On the side of a robot's wrist, this piece shuts the oil-filled gear room and holds the outer bearing of a gear shaft. Depths are measured inward from the housing's face, on the shaft's axis.
1. Housing: bore 126 mm with a 2 mm O-ring at its mouth, in a step 131.5 mm wide and 1.5 mm deep; below the step the bore starts with a 0.5 mm chamfer. Six M4 threads on a 140 mm circle.
2. Bearing: taper roller, outer ring 42 mm in diameter, at depths 14 to 29. A shim of about 0.5 mm behind its outer ring sets the preload.
3. The shaft's end screw and its 23 mm washer reach up to depth 5.6.
4. A gear turns round the bearing. Its recess is 56 mm wide with its floor at depth 31; its back lies at depth 5.
5. A standard M16 × 1.5 sight glass with 8 mm of thread goes on the axis.
6. The shaft pushes with 2.5 kN sideways and 1 kN outward.
7. 3,000 a year.

Bearing seat, pilot and sealing face must share one axis, so this is a turned part. I choose 6061-T6, since weight at the wrist costs payload.

A 53 mm boss reaches 29 mm in and carries the bearing in a 42 mm bore with 5.5 mm of wall. The turning gear clears it by 1.5 mm all round and 2 mm at its end. The bore's floor at 13.5 mm leaves the half millimetre for the shim. Behind it a 35 mm recess runs on to 4 mm and clears the shaft's screw by 1.6 mm, while its edge still backs the bearing's ring.

The pilot is 126 mm, 4 mm long with a chamfer of 0.5 mm, and stays 1 mm off the gear's back. The housing's bore reaches its full size only at depth 2 mm, so the pilot guides over 1.5 mm and centres the bearing. A pilot of 3 mm with a 1 mm chamfer would end its full diameter at that same depth, with no length left to guide. The flange is 150 mm by 6 mm and squeezes the O-ring. Six M4 screws share the outward kilonewton, about 170 N each.

With the flange, 10 mm of metal remain on the axis, enough for the sight glass's 8 mm of thread.

CAD program (CadQuery, mm):

```python
"""Wrist cover. z runs outward on the shaft's axis, and the housing's face lies at z = 127: depth is 127 - z."""

import cadquery as cq

LEAD_IN = 0.5
PLAY = 0.04  # a pilot or sliding seat is so much under its bore
SHIM = 0.5  # shims are picked at assembly, from 0.3 to 0.7, to set backlash, preload and end play
CLEAR_M4 = 4.5

WRIST_FAR = 127

BEARING_OD, BEARING_W = 42, 15  # taper roller bearing 32004, 24 kN
STEM_BEARING_Y = 98
STEM_TIP = STEM_BEARING_Y + BEARING_W
DRUM_BORE = 126
WRIST_COVER_Y = WRIST_FAR + 6

# Radii of the cover's steps
NECK = 53 / 2
PILOT = (DRUM_BORE - PLAY) / 2
FLANGE = 150 / 2
SEAT = BEARING_OD / 2
RELIEF = 35 / 2
THREAD = 16 / 2  # M16 x 1.5, right through the end wall

SHOULDER = WRIST_FAR - 4  # the pilot's inner end and the end wall's inner face
SEAT_END = STEM_TIP + SHIM

# The housing's bore is at full size from depth 2, so the pilot guides from there to its chamfer at 3.5
outside = [
    (NECK - LEAD_IN, STEM_BEARING_Y),
    (NECK, STEM_BEARING_Y + LEAD_IN),
    (NECK, SHOULDER),
    (PILOT - LEAD_IN, SHOULDER),
    (PILOT, SHOULDER + LEAD_IN),
    (PILOT, WRIST_FAR),
    (FLANGE - LEAD_IN, WRIST_FAR),
    (FLANGE, WRIST_FAR + LEAD_IN),
    (FLANGE, WRIST_COVER_Y - LEAD_IN),
    (FLANGE - LEAD_IN, WRIST_COVER_Y),
]
inside = [
    (THREAD, WRIST_COVER_Y),
    (THREAD, SHOULDER),
    (RELIEF, SHOULDER),
    (RELIEF, SEAT_END + LEAD_IN),
    (RELIEF + LEAD_IN, SEAT_END),
    (SEAT, SEAT_END),
    (SEAT, STEM_BEARING_Y + LEAD_IN),
    (SEAT + LEAD_IN, STEM_BEARING_Y),
]

cover = (
    cq.Workplane("XZ")
    .polyline(outside + inside)
    .close()
    .revolve(360, (0, 0, 0), (0, 1, 0))
)

# Screw holes through the flange
result = (
    cover.copyWorkplane(cq.Workplane("XY", origin=(0, 0, WRIST_COVER_Y)))
    .polarArray(70, 0, 360, 6)
    .hole(CLEAR_M4)
)
```
